- Gives a fitting a thread at the vent of a forklift's lift cylinder, above the piston. The cylinder's steel wall is only 5 mm thick.
- Two cylinders are 60 mm in outside diameter, one is 80. The same part should suit all three.
- The vent is a 3 mm hole that points radially outward.
- Fittings: a pipe union or a breather, each with an M12 x 1.5 thread 12 long (ISO 9974).
- It carries air and a little leaked oil, with no working pressure.
- When a cylinder is fitted, the boss passes a slot 28 wide that reaches 17 beyond the tube. The slot's corners are rounded to a radius of 8.
- 90 a year.

A 5 mm wall holds too few turns for an M12 x 1.5 fitting, so the thread needs its own length. The boss is a plain ring, 20 mm outside and 13 long, threaded right through. That takes the fitting's full 12 mm and leaves 4 mm of wall round the thread.

It passes the slot with 4 mm to spare on each side and at the end, and 2.3 mm at the slot's rounded corners.

The foot is left flat. On the 60 mm tube its edge stands off by 1.7 mm, on the 80 mm tube by 1.3 mm. A weld bead closes either gap, so one part suits both, and no saddle has to be milled.

S355 bar welds readily to the barrel. Each piece is sawn off, faced square at its outer end, where the fitting seals, then drilled and tapped.

CAD program (CadQuery, mm):

```python
"""Port boss. ISO 9974 port M12 x 1.5."""

import cadquery as cq

BOSS = (20, 13)

outer = BOSS[0]
inner = 12
length = BOSS[1]

result = cq.Workplane("XY").circle(outer / 2).circle(inner / 2).extrude(length)
```
